Each elevon of a small drone is moved by a servo lying in the wing. One link joins the servo's arm to the elevon's horn.

- Datum: the hole in the servo arm, at the arm's inner face. The arm is 1.8 mm thick and the hole is 1.3 mm, countersunk on both sides.
- At neutral the horn's swivel lies 100.5 mm aft. Its 1.3 mm cross hole runs fore and aft, 13.1 mm outboard of the datum, and a set screw clamps whatever passes through.
- The arm swings about 30° each way, and the link must turn freely in it.
- Air load is 10 N, push and pull.
- Neutral is set at the swivel, by several millimetres either way.
- The link goes onto the arm at the bench, and must not come off once it is in the wing.
- Outdoors, wet. Two per aircraft, 240 a year.

A single bent wire does the whole job. At 1.2 mm it fits both holes with 0.1 mm of play. In 304 stainless it buckles, pinned over 100 mm, at π² × 193,000 × 0.102 / 100² = 19 N, about twice the air load.

At the arm it has a Z-bend: through the hole, then a short tail pointing the other way. It needs no clip or keeper. It can only be unhooked by swinging the wire out sideways until it stands square to the arm, and the wing prevents that. The bends have a 1.2 mm radius, tight enough to lie close to both faces of the arm.

The swivel sits further outboard than the arm, so the wire slants out by 10 mm on its way aft. A slight kink 10 mm ahead of the swivel turns it straight, so it slides through the cross hole without binding. It runs on 13 mm past the swivel, which leaves room to set the neutral.

The part in CadQuery (millimetres):

```python
"""Pushrod."""

from math import hypot
import cadquery as cq

HORN_V = 101.5
HORN_T = 2
HORN_PIN = (-3.5, 16)
SWIVEL_HOLE = 2.4
SERVO_AT = (97, 89, 2.2)
ARM_R = 12
ARM_T = 1.8
ARM_V = SERVO_AT[1] + 3
ROD_D, ROD_BEND, ROD_TAIL, ROD_END, ROD_KINK = 1.2, 1.2, 3, 13, 10
ROD_LENGTH = hypot(SERVO_AT[0] - HORN_PIN[0], SERVO_AT[2] + ARM_R - HORN_PIN[1])
ROD_V, SWIVEL_V = ARM_V + ARM_T + ROD_BEND, HORN_V + HORN_T / 2 + 0.2


def rod_corners():
    """The pushrod's centre line, from the tail of its Z-bend to its free end; the origin lies in the servo arm's hole."""
    out = SWIVEL_V + SWIVEL_HOLE - ARM_V
    return [(ROD_TAIL + ROD_BEND, -ROD_BEND), (0, -ROD_BEND), (0, ROD_V - ARM_V), (-ROD_LENGTH + ROD_KINK, out), (-ROD_LENGTH - ROD_END, out)]


path = cq.Wire.makePolygon([cq.Vector(*p) for p in rod_corners()]).fillet(ROD_BEND)
rod = cq.Workplane("ZY", origin=(*rod_corners()[0], 0)).circle(ROD_D / 2).sweep(path)

result = rod
```
